- Purpose: hold the forward-looking camera on a firefighting robot's hatch.
- Datum: the middle of the bracket's foot on the hatch.
- Hatch: four M5 threads, 18 mm fore and aft and 22 mm to either side of the datum.
- Camera: a 66 mm cylinder of 0.9 kg with its axis 74 mm above the hatch. It has two flat sides 70 mm apart. Each has two M5 threads, 54 mm above the hatch and 15 mm fore and aft of the datum.
- The camera's view is fixed. It is lifted out upward for service.
- Shocks from rough ground: allow 5 g, about 45 N.
- It stands outside in spray, smoke and heat. Build 100 a year.

The camera offers two flat sides, so a U-shaped cradle holds it without clamps. I cut it from 2 mm stainless 304, which needs no paint in spray and heat, and bend it to 2 mm radii.

The sides are 70 mm apart inside and rest on the camera's flats. They end 66 mm up, 8 mm below its axis, so the camera drops in from above. The cradle is 60 mm long. A lip with a 34 mm flat stands up along the front edge, just clear of the camera's body.

All eight holes are 5.5 mm, for M5 screws. The four in the base are put in before the camera, which covers them. The four in the sides are reached from left and right, so the camera comes off while the bracket stays on the hatch.

The model, in CadQuery:

```python
"""Camera bracket."""

import cadquery as cq

CLEAR = {3: 3.4, 4: 4.5, 5: 5.5, 6: 6.6, 8: 9, 10: 11, 12: 13}


def both(half):
    return -half, half


def grid(xs, ys):
    return [(x, y) for x in xs for y in ys]


DECK_Z = 480
EYE_Z = 554
EYE_D = 66

EYE_SCREWS = grid(both(18), both(22))

half, high = EYE_D / 2 + 4, EYE_Z - DECK_Z
t, r = 2, 2  # sheet thickness and inner bend radius
bend = r + t

channel = (
    cq.Workplane("YZ")
    .moveTo(-half, high - 8)
    .lineTo(-half, bend)
    .tangentArcPoint((bend, -bend))
    .lineTo(half - bend, 0)
    .tangentArcPoint((bend, bend))
    .lineTo(half, high - 8)
    .lineTo(half - t, high - 8)
    .lineTo(half - t, bend)
    .tangentArcPoint((-r, -r))
    .lineTo(bend - half, t)
    .tangentArcPoint((-r, r))
    .lineTo(t - half, high - 8)
    .close()
    .extrude(30, both=True)
)

# Flange bent up from the base, with a panel 34 high beyond the bend
flange = (
    cq.Workplane("XZ")
    .moveTo(0, 0)
    .lineTo(-30, 0)
    .tangentArcPoint((-bend, bend))
    .lineTo(-30 - bend, bend + 34)
    .lineTo(-30 - r, bend + 34)
    .lineTo(-30 - r, bend)
    .tangentArcPoint((r, -r))
    .lineTo(0, t)
    .close()
    .extrude(half - 5, both=True)
)

eye_holes = cq.Workplane("XY").pushPoints(EYE_SCREWS).circle(CLEAR[5] / 2).extrude(t)
side_holes = (
    cq.Workplane("XZ", origin=(0, 0, high - 20))
    .pushPoints([(x, 0) for x in both(15)])
    .circle(CLEAR[5] / 2)
    .extrude(half, both=True)
)

result = channel.union(flange).cut(eye_holes).cut(side_holes)
```
